Tray of a plug-in mains supply; it carries everything. Datum: x back from the inlet panel's face, y from the right side, z from the underside. 60,000 a year.

- Bay: 87 wide, 40.6 high.
- Circuit board: underside z 5; screws at (34,35), (34,74), (100.5,76.5), (88,17), (176,27), (176,74). Earth stud, M4: (21.5,33.5).
- Snap-in inlet for 1 mm panels: opening 20 wide, 27.5 high, centre y 19.8, z 20.
- Latch blade inside the right wall: 2 mm rivets at x 45.6, z 22 and x 60, z 18. Catches 8 long from x 7, at z 12 and 28. Stop it at y 6.3.
- Fan, full height: x -5 to 23, y 42.8 to 82.8. Bracket rivets: floor (6.5,36.7); left wall x 29, z 9 and 21; y 40.8, x 5.5, z 9 and 23.
- Cover, M3: y 5.6 at x 13.3, 62, 139; left side z 33 at x 60, 165. Its rear grille, 1 mm thick, ends at x 186 and bears on the ends of both walls from z 11.5 to 36.
- Handle foot: seat x -9.5, M3 at y 80.2, z 14.7, pulled forward with 75 N.

The inlet snaps into 1 mm, so the whole tray is 1 mm galvanised steel, folded from one blank in a progressive die. Floor, walls and inlet panel need no joint but small riveted ears at the panel.

The fan takes the full height, so the floor stops beneath it. The left wall runs on beside the fan and turns in as an ear 17.7 high for the handle. Its screw sits 4.6 from the wall: 75 x 4.6 / 2.95 = 117 MPa, which mild steel bears.

Three tabs, turned in 10 mm from the right wall, take three of the cover's four top screws. One millimetre holds only two turns of M3, so the holes are extruded into collars 1.1 high, which gives four.

The catch slots are 10 x 3 and leave 1 mm at each end of a catch. Between its ears the panel is cut back to y 6.3, and that edge stops the blade. Rivet holes are countersunk outside, to slide in the bay. Reliefs 1.6 wide free the wall tabs' bends.

The model, in FreeCAD:

```python
"""Base."""

import FreeCAD as App
import Part
from FreeCAD import Vector

LENGTH, WIDTH, HEIGHT = 186, 86.3, 40  # as high as its fan, so that both pass the bay's mouth
T, R = 1, 1  # sheet, inside radius of its bends
BEND = R + T
ROOF = HEIGHT - T  # underside of the cover
FAR = WIDTH - T  # outside of the base's far wall
LAP = 0.05  # play in a riveted lap
RELIEF = 1.6
WALL_TABS, TAB_REACH = [(9.6, 31.2), (42, 65.7), (134.5, 172.3)], 10
PANEL_TAB = (12, 30)
NOSE_X = -5.5
WELL_Y = 41.8
NOSE_MID, CHEEK_Y = 36.7, 31.6
EDGE_SCREWS = [(x, 5.6) for x in (13.3, 62, 139)]
SKIRT_SCREWS = [(60, 33), (165, 33)]
COLLAR_H = 1.1  # extruded and tapped M3, as high as the sheet gives
RIVET_HOLE = 2.1
RIVET_HEAD = 3.2
LAP_HOLE = 2.4
EARS = [(3.2, 10.8), (29.2, 36.5)]  # the inlet panel's ears, riveted inside the latch wall
EAR_RIVETS = [(5, (low + high) / 2) for low, high in EARS]
FLOOR_RIVET, FAR_RIVETS, WELL_RIVETS = (6.5, NOSE_MID), [(29, 9), (29, 21)], [(5.5, 9), (5.5, 23)]
WELL_EAR = (EARS[0][0], 26.8)  # the inlet panel's far ear, riveted to the side of the fan's well
TOOLING_HOLE = (182, 30)
GRILLE_WINGS = (11.5, 36)
FAN_DEPTH = 28
FAN_X = -5
BRACKET_X = FAN_X + FAN_DEPTH
FOOT_SCREW_Z = 14.7
FAR_EAR_X, FAR_EAR_Z = -9.5, (9.3, 27)
FEET = [(NOSE_X, NOSE_MID), (FAR_EAR_X, 80.2)]  # x of the seat, y of the screw
LATCH_T = 0.8
LATCH_R = 1.2
LATCH_H = 16
LATCH_Z = HEIGHT / 2
LATCH_STOP = 6.3
LATCH_RIVETS = [(45.6, LATCH_Z + 2), (60, LATCH_Z - 2)]
CATCH_X = 7
CATCH_L = 8
CATCH_SLOT = (CATCH_L + 2, 3)
INLET_Y = 19.8
INLET_Z = HEIGHT / 2
INLET_CUT = (20, 27.5)
EARTH_AT = (21.5, 33.5)
EARTH_D = 4
STANDOFFS = [(34, 35), (34, 74), (100.5, 76.5), (88, 17), (176, 27), (176, 74)]
# normal of a seat
TO_REAR = Vector(1, 0, 0)
TO_NEAR = Vector(0, -1, 0)
TO_FAR = Vector(0, 1, 0)
TO_FLOOR = Vector(0, 0, -1)


def fold(axis, start, end, *corners):
    """Bent sheet that runs along an axis; the corners lie on its middle plane."""
    if axis == "x":
        along, points = Vector(1, 0, 0), [Vector(start, a, b) for a, b in corners]
    elif axis == "y":
        along, points = Vector(0, 1, 0), [Vector(a, start, b) for a, b in corners]
    else:
        along, points = Vector(0, 0, 1), [Vector(a, b, start) for a, b in corners]
    setback = R + T / 2
    edges, ends = [], []
    # along one face of the sheet, then back along the other
    for side in (points, points[::-1]):
        ways = [(b - a).normalize() for a, b in zip(side, side[1:])]
        outs = [along.cross(way) * (T / 2) for way in ways]
        here, last = side[0] + outs[0], side[-1] + outs[-1]
        ends += [here, last]
        for j, corner in enumerate(side[1:-1]):
            a = corner - ways[j] * setback + outs[j]
            b = corner + ways[j + 1] * setback + outs[j + 1]
            centre = corner + (ways[j + 1] - ways[j]) * setback
            middle = centre + (corner - centre).normalize() * (a - centre).Length
            edges += [Part.makeLine(here, a), Part.Arc(a, middle, b).toShape()]
            here = b
        edges.append(Part.makeLine(here, last))
    edges += [Part.makeLine(ends[1], ends[2]), Part.makeLine(ends[3], ends[0])]
    outline = Part.Wire(Part.sortEdges(edges)[0])
    return Part.Face(outline).extrude(along * (end - start))


def block(x0, x1, y0, y1, z0, z1):
    return Part.makeBox(x1 - x0, y1 - y0, z1 - z0, Vector(x0, y0, z0))


def rod(seat, diameter, start, end):
    """Cylinder from one height over a seat to another."""
    at, normal = seat
    return Part.makeCylinder(diameter / 2, end - start, at + normal * start, normal)


BASE_COLLARS = [(Vector(x, y, ROOF - T), TO_FLOOR) for x, y in EDGE_SCREWS]
BASE_COLLARS += [(Vector(x, FAR - T, z), TO_NEAR) for x, z in SKIRT_SCREWS]
BASE_COLLARS += [(Vector(FAR_EAR_X + T, FEET[1][1], FOOT_SCREW_Z), TO_REAR)]
LATCH_SEATS = [(Vector(x, 0, z), TO_NEAR) for x, z in LATCH_RIVETS]
EAR_SEATS = [(Vector(x, 0, z), TO_NEAR) for x, z in EAR_RIVETS]
BRACKET_SEATS = [(Vector(*FLOOR_RIVET, 0), TO_FLOOR)] + [(Vector(x, FAR, z), TO_FAR) for x, z in FAR_RIVETS]
WELL_SEATS = [(Vector(x, WELL_Y, z), TO_FAR) for x, z in WELL_RIVETS]

m, notch = T / 2, ROOF - BEND - 0.5

# floor and walls; the floor is open under the fan
base = fold("x", BRACKET_X, LENGTH, (m, HEIGHT), (m, m), (FAR - m, m), (FAR - m, ROOF - R))
base = base.fuse(fold("x", BEND, BRACKET_X, (m, HEIGHT), (m, m), (WELL_Y, m)))
base = base.fuse(block(0, BEND, 0, T, BEND + 0.5, HEIGHT))
for x0, x1 in WALL_TABS:
    tab = fold("x", x0, x1, (m, notch), (m, ROOF - m), (TAB_REACH, ROOF - m))
    corners = [e for e in tab.Edges if e.BoundBox.YMin > TAB_REACH - 0.01 and e.BoundBox.ZLength > T / 2]
    tab = tab.makeFillet(1.5, corners)
    base = base.cut(block(x0 - RELIEF, x1 + RELIEF, 0, T, notch, HEIGHT)).fuse(tab)

# the far wall runs on beside the fan, to the handle's ear
base = base.fuse(block(NOSE_X, BRACKET_X, FAR - T, FAR, BEND + 1.5, ROOF - R))
base = base.fuse(
    fold("z", *FAR_EAR_Z, (NOSE_X, FAR - m), (FAR_EAR_X + m, FAR - m), (FAR_EAR_X + m, FEET[1][1] - 3))
)
base = base.cut(block(LENGTH - T - 0.1, LENGTH, 0, FAR, GRILLE_WINGS[0] - 0.5, GRILLE_WINGS[1] + 0.5))

# inlet panel, with its top tab, two ears on the latch's side and one on the fan's
for piece in (
    fold("y", T + BEND + 0.5, PANEL_TAB[1], (BEND + 1, m), (m, m), (m, EARS[0][0])),
    block(0, T, T + LAP + BEND, CHEEK_Y + T, EARS[0][0], notch),
    block(0, T, T + BEND + 1, PANEL_TAB[0] - RELIEF, notch, ROOF),
    fold("y", *PANEL_TAB, (m, notch), (m, ROOF - m), (7, ROOF - m)),
    fold("z", *WELL_EAR, (m, CHEEK_Y), (m, WELL_Y - T - LAP - m), (9, WELL_Y - T - LAP - m)),
):
    base = base.fuse(piece)
for low, high in EARS:
    base = base.fuse(fold("z", low, high, (8.5, T + LAP + m), (m, T + LAP + m), (m, LATCH_STOP)))
base = base.cut(block(0, T, T, LATCH_STOP, EARS[0][1], EARS[1][0]))
width, height = INLET_CUT
inlet = block(0, T, INLET_Y - width / 2, INLET_Y + width / 2, INLET_Z - height / 2, INLET_Z + height / 2)
inlet = inlet.makeFillet(2, [e for e in inlet.Edges if e.BoundBox.XLength > T / 2])
base = base.cut(inlet)

# slots for the catches
width, height = CATCH_SLOT
x = CATCH_X + CATCH_L / 2
pitch = LATCH_H - LATCH_T - LATCH_R
for z in (LATCH_Z - pitch / 2, LATCH_Z + pitch / 2):
    slot = block(x - width / 2, x + width / 2, 0, T, z - height / 2, z + height / 2)
    slot = slot.makeFillet(0.5, [e for e in slot.Edges if e.BoundBox.YLength > T / 2])
    base = base.cut(slot)

# extruded M3 holes; the seat's normal points the way the collar stands
for seat in BASE_COLLARS:
    base = base.fuse(rod(seat, 3 + T, 0, COLLAR_H))
    base = base.cut(rod(seat, 3, -COLLAR_H, COLLAR_H))

# countersinks of 90 degrees; the seat's normal points out of the sheet
for seat in LATCH_SEATS + EAR_SEATS + BRACKET_SEATS:
    at, normal = seat
    sink = Part.makeCone(RIVET_HEAD / 2, RIVET_HOLE / 2, (RIVET_HEAD - RIVET_HOLE) / 2, at, normal * -1)
    base = base.cut(rod(seat, RIVET_HOLE, -T, 0)).cut(sink)

# holes in the ears, behind the sheets that they are riveted to
for seat in EAR_SEATS + WELL_SEATS:
    base = base.cut(rod(seat, LAP_HOLE, -T - LAP - T, -T - LAP))

x, z = TOOLING_HOLE
base = base.cut(Part.makeCylinder(2.5 / 2, T, Vector(x, 0, z), Vector(0, 1, 0)))
for x, y in STANDOFFS:
    base = base.cut(Part.makeCylinder(4.2 / 2, T, Vector(x, y, 0)))
base = base.cut(Part.makeCylinder(EARTH_D / 2, T, Vector(*EARTH_AT, 0)))

result = base.removeSplitter()
Part.show(result)
```
